A hobby servo lies on its side on a deck and turns a pinion; this mount holds the servo and the pinion's free end. Datum: deck's middle, top face; u along, y across, z up (mm).

- Servo: case 40.4 long, centred on u 0. The backs of its ears lie at y −0.8. Ear holes for M4, 49.5 × 10 apart, centred at z 11.1.
- Output axis at u 10.1, z 11.1, pointing to +y. The pinion, 21 diameter, ends at y 25.1, with a 6.1 bore for a fixed pin.
- A gear above the pinion occupies y 16.7 to 24.7.
- A bracket's foot, 2 high, lies on the deck from y 30.5 outward, between u −17 and 17. The tray overhead tilts down to z 20.6 at u ±29.
- Deck: 3 mm dowel holes at (±25.8, 13), M3 holes at (±25, 26). The gear mesh must need no setting.
- At stall the teeth push the pinion with 110 N, at y 20.7.
- One a year.

The tooth force acts some 14 mm in front of the servo's case, so the pinion's outer end needs its own support. A post behind it holds a 6 mm pin that reaches 4.8 mm into the bore. By leverage the pin takes most of the 110 N, and the servo's output little.

Two posts stand behind the ears, 41.2 mm apart for the 40.4 mm case. They are 9 mm deep, enough for M4 heat-set inserts in holes 7.5 mm deep with a 1.5 mm floor. Sloping gussets and a 6 mm high bar join them to the pin's post, so servo and pin stay in line.

Dowel holes reamed 0.03 mm under size hold the pins that locate the mount, and two M3 screws only clamp it. The pin's hole is reamed in the same jig. One such piece a year is a job for printing: solid PETG, built as it stands on the deck.

CAD program (CadQuery, mm):

```python
"""Servo mount."""

import math
import cadquery as cq

M3_CLEAR = 3.4
M4_INSERT = 5
LEAD_IN = 0.4
PRESS = 0.03  # a reamed hole in plastic is this much under its pin or spigot
PIVOT_W = 11
YOKE_Z = (21, 27)
DOWEL_D = 3
DECK_T = 2
DECK_UNDER = PIVOT_W + YOKE_Z[1]
DECK_TOP = DECK_UNDER + DECK_T
TRAY_W = 88.5
MODULE = 1.25
SECTOR_TEETH = 48
PINION_TEETH = 14
GEAR_CENTRES = MODULE * (SECTOR_TEETH + PINION_TEETH) / 2
PINION_PIN = (6, 10)  # carries the pinion's outer end
SERVO_EARS = (54.5, 2.5)
SERVO_HOLES = (49.5, 10)
SERVO_AXIS_U = 10.1
SERVO_Y = -3.3  # the ears' underside
SERVO_W = TRAY_W - math.sqrt(GEAR_CENTRES**2 - SERVO_AXIS_U**2)
POST = (20.6, 29, 9)  # u from, u to, depth
POST_FLOOR = 1.5  # behind the inserts' holes
MOUNT_BAR = (25.5, 30.3, 6)  # y from, y to, height
GUSSET_END = 20.5
PIN_POST_R = 6.5
MOUNT_BAR_SCREWS = (25, 26)
MOUNT_DOWELS = (25.8, 13)
DOWEL_HOLES = [(x * MOUNT_DOWELS[0], MOUNT_DOWELS[1]) for x in (-1, 1)]
BAR_HOLES = [(x * MOUNT_BAR_SCREWS[0], MOUNT_BAR_SCREWS[1]) for x in (-1, 1)]
EAR_HOLES = [(x * SERVO_HOLES[0] / 2, z * SERVO_HOLES[1] / 2) for x in (-1, 1) for z in (-1, 1)]


def block(x0, x1, y0, y1, z0, z1):
    return cq.Workplane("XY", origin=(x0, y0, z0)).box(x1 - x0, y1 - y0, z1 - z0, centered=False)


def round_post(x, z, r, y0, y1):
    """A post standing on z = 0, with a round top about (x, z)."""
    return (
        cq.Workplane("XZ", origin=(0, y0, 0))
        .moveTo(x - r, 0)
        .lineTo(x + r, 0)
        .lineTo(x + r, z)
        .threePointArc((x, z + r), (x - r, z))
        .close()
        .extrude(y0 - y1)
    )


# Two posts behind the servo's ears, tied by a bar behind the pinion, which carries the pinion's pin; it stands on z = 0
(inner, outer, depth), (bar0, bar1, bar) = POST, MOUNT_BAR
face, middle = SERVO_Y + SERVO_EARS[1], SERVO_W - DECK_TOP
top = middle + SERVO_HOLES[1] / 2

gusset = (
    cq.Workplane("YZ", origin=(inner + 2, 0, 0))
    .polyline([(face + depth, 0), (GUSSET_END, 0), (GUSSET_END, bar), (face + depth, top)])
    .close()
    .extrude(outer - inner - 2)
)
side = (
    round_post((inner + outer) / 2, top, (outer - inner) / 2, face, face + depth)
    .union(gusset)
    .union(block(inner, outer, face + depth, bar0, 0, bar))
)
mount = (
    block(-outer, outer, bar0, bar1, 0, bar)
    .union(side)
    .union(side.mirror("YZ"))
    .union(round_post(SERVO_AXIS_U, middle, PIN_POST_R, bar0, bar1))
)

front = cq.Workplane("XZ", origin=(0, face, middle))
back = cq.Workplane("ZX", origin=(0, bar1, 0))  # local x is z, local y is x
underside = cq.Workplane(cq.Plane(origin=(0, 0, 0), xDir=(-1, 0, 0), normal=(0, 0, -1)))
pin_d = PINION_PIN[0] - PRESS
dowel_d = DOWEL_D - PRESS

result = (
    mount.copyWorkplane(back)
    .pushPoints([(middle, SERVO_AXIS_U)])
    .cskHole(pin_d, pin_d + 2 * LEAD_IN, 90)
    .copyWorkplane(front)
    .pushPoints(EAR_HOLES)
    .hole(M4_INSERT, depth - POST_FLOOR)
    .copyWorkplane(underside)
    .pushPoints(BAR_HOLES)
    .hole(M3_CLEAR)
    .copyWorkplane(underside)
    .pushPoints(DOWEL_HOLES)
    .cskHole(dowel_d, dowel_d + 2 * LEAD_IN, 90)
)
```
